Under a robot's two metal decks hangs a battery pack, 68 mm across, 37 long and 18.5 thick, 95 g. It is held by a hook-and-loop pad of 38 x 30 mm, 1.5 mm thick. Design the spacer between decks and pad.

Datum: the pack's centre on the decks' underside, x across, y rearward. The front deck ends at y = 2 and the rear one begins at y = 12. Two nuts on 8.5 mm washers sit at (±25, -3), and their bolts end 5 mm below the deck. The decks' brackets begin at x = ±30.

A child pushing the pack up must never press it onto those bolt ends, and it shouldn't rock sideways. The spacer stays in place when the battery comes off. 3,000 a year.

The bolt ends set the thickness: 6 mm of hard ABS stands 1 mm below them, so a push on the pack meets the spacer first. Foam would give way and let the bolts through to the cells.

The outline has to dodge the nuts. A stem 39 mm wide lies between them with 1.25 mm to each washer, and backs the whole 38 mm pad. Behind the nuts it widens to 58 mm, still 1 mm inside the brackets. Those wings lie 1.5 mm above the pack, the pad's thickness, and reach out near its ends, so they limit how far it can rock. At 32 mm long, the piece bridges the gap and bears on both decks.

It is a flat shape with one thickness, and 3,000 a year don't justify a mould. I have it routed from sheet, since a laser would melt the edges of ABS this thick and give off poisonous fumes. The 2 mm radii at the corners let a 3 mm cutter through. The flat top leaves its full face for sticking to the decks.

The part in CadQuery (millimetres):

```python
"""Battery seat. Its lower face lies on z = 0, and the decks' underside on z = 6. Its stem lies between the two nuts, and its wings behind them keep the pack from rocking."""

import cadquery as cq

SIDES = (1, -1)  # left, right
SEAT_T, SEAT_STEM, SEAT_WINGS, SEAT_L, SEAT_NOTCH, SEAT_R = 6, 39, 58, 32, 18.5, 2

SEAT_CORNERS = [(SEAT_STEM / 2, -SEAT_L / 2), (SEAT_STEM / 2, SEAT_NOTCH - SEAT_L / 2), (SEAT_WINGS / 2, SEAT_NOTCH - SEAT_L / 2), (SEAT_WINGS / 2, SEAT_L / 2)]
SEAT_OUTLINE = [(side * x, y) for side in SIDES for x, y in SEAT_CORNERS[::side]]

seat = cq.Workplane("XY").polyline(SEAT_OUTLINE).close().extrude(SEAT_T).edges("|Z").fillet(SEAT_R)

result = seat
```
